The middle leg of a running robot hangs from its drive link by this plate. Datum: the leg's upright swing axis where it meets the level hinge line; y to the tail, z up.

- Thigh: 0.7 mm thick, its upper edge 0.15 mm below the hinge line from y −8.5 to 5.2, swinging 20° each way. Its hinge cloth covers y −8.2 to 0.3, up to z 3.
- Drive link: an upright face against your inner side, with a 3.1 mm hole at y −14.4, z −2.1. Also a level tongue, 0.7 mm thick, at z 2, from y 1.4 to 4.4; beyond your plate it hooks 0.6 mm further to the tail.

The leg pushes up with 1.7 N at each step, 730 times a minute, and more on landing. The leg is fitted to the link after its cloth is bonded. Quantity: 100,000 a year.

If the plate hung on a single fastener 14 mm from the leg, every step would twist it. So the tongue takes the load close to the hinge, and the fastener only keeps the plate in place.

The slot is 3.7 by 0.8 mm and starts at y 0.75, clear of the cloth. Tongue and hook are 3.6 mm wide together: they pass through, the plate slides 0.6 mm, and a rivet in the 3.1 mm hole stops it from sliding back. About 1.5 mm of sheet is left above and below the slot.

The lower edge runs 0.15 mm above the hinge line along the whole thigh. The leg's push therefore goes from edge to edge and not through the cloth, and the panels still clear at 20°.

The plate is flat, so it is die-cut from 0.7 mm PET and turned over for the other side.

CAD program (OpenSCAD, mm):

```openscad
/*
Middle hip plate. Its slot is hooked over the drive link's tongue, and the rivet in the link's flange keeps it there.

Drawn flat about the brief's datum: X here is the brief's y, to the tail, and Y is its z, up. The sheet's middle is at Z = 0.
*/

$fn = 96;

SHEET = 0.7;
GAP = 0.15;
HOLE = 3.1;
HIP_Z = 17;
MIDDLE_HIP_Z = 15.5;
MIDDLE_HIP_Y = -0.8;
LINK_Z = HIP_Z + GAP + SHEET / 2;  // middle of the link's flat top, from which the tongue runs out level
MIDDLE_RIVET = [-15.2, 13.4];
HOOK = 0.6;
SLOT_PLAY = 0.1;
PLATE_TONGUE = [1.4, 4.4];  // from the middle hip: the link's tongue, which takes the leg's load straight from the hip plate

function unit(v) = v / norm(v);

// The points of an arc of radius r that rounds the corner p between its neighbours a and b.
function rounded(a, p, b, r) =
    r == 0 ? [p] :
    let (
        back = unit(a - p),
        forth = unit(b - p),
        half = acos(back * forth) / 2,
        centre = p + unit(back + forth) * r / sin(half),
        spoke = p + back * r / tan(half) - centre,
        start = atan2(spoke[1], spoke[0]),
        sweep = sign(cross(-back, forth)) * (180 - 2 * half),
        steps = ceil($fn * abs(sweep) / 360)
    )
    [for (i = [0 : steps]) centre + r * [cos(start + sweep * i / steps), sin(start + sweep * i / steps)]];

// A face from corners [x, y, radius].
module outline(corners) {
    n = len(corners);
    xy = [for (c = corners) [c[0], c[1]]];
    polygon([
        for (k = [0 : n - 1])
            each rounded(xy[(k + n - 1) % n], xy[k], xy[(k + 1) % n], corners[k][2])
    ]);
}

slot_z = LINK_Z - MIDDLE_HIP_Z;
front = PLATE_TONGUE[0];
rear = PLATE_TONGUE[1];
top = slot_z + 1.9;
low = -5.4;

module plate() {
    linear_extrude(height = SHEET, center = true)
        difference() {
            outline([
                [6.2, GAP, 0.5],
                [6.2, top, 1],
                [-10, top, 1],
                [-12, slot_z, 1],
                [-20, slot_z, 1],
                [-20, low, 1],
                [-9.3, low, 1],
                [-9.3, GAP, 0]
            ]);
            translate([MIDDLE_RIVET[0] - MIDDLE_HIP_Y, MIDDLE_RIVET[1] - MIDDLE_HIP_Z])
                circle(HOLE / 2);
            translate([(front - HOOK + rear) / 2, slot_z])
                square([rear - front + HOOK + SLOT_PLAY, SHEET + SLOT_PLAY], center = true);
        }
}

plate();
```
